Inside each suction cup of a sheet lifter, a rigid plate backs the rubber skirt and presses on the sheet through a 4 mm mat, a ring of 70 to 145 mm diameter. From the mat's upper face, a steel flange lies 27 mm higher, joined by four M6 screws on a 25 mm radius; their heads, 10 mm wide and 6 mm high, must stay clear of the sheet. The skirt's 6 mm crown lies under the flange and must be squeezed to exactly 5 mm. The skirt's pocket, 145.8 mm wide, has to grip the plate by about 2 % stretch.

Air passes through a single 7 mm hole in the flange, on a 23 mm radius, midway between two screws. At -74 kPa the plate is pressed down with 1.9 kN, and the cup's pull reaches 1.23 kN in the proof test. Sheet as thin as 1 mm must not be dented. 1,600 a year.

A ribbed dish milled from solid would waste most of its bar, and 1,600 a year is few for a pressure die. A356 cast in a gravity die suits both, with 3° of draft on the ribs. Pad and posts are then milled and the holes drilled in one set-up.

The rim is 149 mm across, which stretches the skirt's pocket by 2 %. Its foot is 7 mm wide, and the inner 5 mm bear on the mat. Over that 135 mm opening, 1 mm sheet would see about 250 MPa at full vacuum. Six ribs, 4 mm wide at the foot and reaching in to a 36 mm radius, roughly halve the free span and so quarter the stress.

Four 12 mm posts stand 5 mm above the pad and meet the flange metal to metal, so the screws cannot crush the rubber further. The 6 mm thick centre leaves the screw heads 10 mm above the mat. Eight 6.6 mm holes, four for screws and four for air, let the plate fit in any of four positions.

The part in CadQuery (millimetres):

```python
"""Cup plate. Heights count from the skirt's free lip; the plate's foot, on the mat's upper face, is at 14."""

from math import cos, radians, sin
import cadquery as cq

CUP_SCREW_R = 25
AIR_R = 23
CUP_D = 200
CUP_H = 42
CUP_WALL = 6
CUP_SQUEEZE = 1
PLATE_FOOT, PLATE_RIM, RIM_W, PLATE_CROWN, PLATE_T = (74.5, 14), (74, 23), 7, 37, 6
PLATE_PAD, PLATE_HOLE, POST_D, RIB_T, RIB_FROM, RIB_COUNT = CUP_H - CUP_WALL, 6.6, 12, 4, 36, 6
DRAFT, CAST_R = 3, 1.5

CUP_SCREWS = [(CUP_SCREW_R * cos(radians(a)), CUP_SCREW_R * sin(radians(a))) for a in range(45, 360, 90)]
AIR_HOLES = [(AIR_R * cos(radians(a)), AIR_R * sin(radians(a))) for a in range(0, 360, 90)]  # one meets the flange's, however rubber and plate are turned


def plate_skin():
    """The cup plate's outside, solid; four posts pass through the rubber and set its squeeze."""
    posts = (
        cq.Workplane("XY", origin=(0, 0, PLATE_PAD))
        .pushPoints(CUP_SCREWS)
        .circle(POST_D / 2)
        .extrude(CUP_WALL - CUP_SQUEEZE)
    )
    return (
        cq.Workplane("XZ")
        .polyline([(0, PLATE_FOOT[1]), PLATE_FOOT, PLATE_RIM, (PLATE_CROWN, PLATE_PAD), (0, PLATE_PAD)])
        .close()
        .revolve(360, (0, 0, 0), (0, 1, 0))
        .union(posts)
        .edges("%CIRCLE")
        .filter(lambda e: abs(e.radius() - POST_D / 2) < 0.01 and e.Center().z < PLATE_PAD + 1)
        .fillet(CAST_R)
    )


def is_rib_root(edge):
    """True where a rib's flank or nose runs into the dish."""
    box = edge.BoundingBox()
    kind = edge.geomType()
    if kind == "LINE" or box.zmax < PLATE_FOOT[1] + 0.2 or box.zlen > 12:
        return False
    # the dish's own arcs have a radius of 2 * CAST_R or more
    return kind != "CIRCLE" or edge.radius() < 2 * CAST_R - 0.1


def cup_plate_casting():
    """A dish, whose ribs back the mat and keep thin sheet from being drawn in."""
    foot, under = PLATE_FOOT[1], PLATE_PAD - PLATE_T
    section = (
        cq.Sketch()
        .polygon([
            (0, foot),
            (PLATE_FOOT[0] - RIM_W, foot),
            (PLATE_FOOT[0] - RIM_W - 1, PLATE_RIM[1] - 4),
            (PLATE_CROWN - 1, under),
            (0, under),
            (0, foot),
        ])
        .vertices(cq.selectors.BoxSelector((1, foot + 1, -1), (CUP_D, CUP_H, 1)))
        .fillet(2 * CAST_R)
    )
    ribs = (
        cq.Workplane("XY", origin=(0, 0, foot))
        .polarArray((RIB_FROM + CUP_D / 2) / 2, 30, 360, RIB_COUNT)
        .slot2D(CUP_D / 2 - RIB_FROM, RIB_T)
        .extrude(PLATE_PAD - foot, taper=-DRAFT)
    )
    hollow = (
        cq.Workplane("XZ")
        .placeSketch(section)
        .revolve(360, (0, 0, 0), (0, 1, 0))
        .cut(ribs)
        .edges()
        .filter(is_rib_root)
        .fillet(CAST_R)
    )
    return plate_skin().cut(hollow)


holes = cq.Workplane("XY").pushPoints(CUP_SCREWS + AIR_HOLES).circle(PLATE_HOLE / 2).extrude(CUP_H)
plate = cup_plate_casting().cut(holes)

result = plate
```
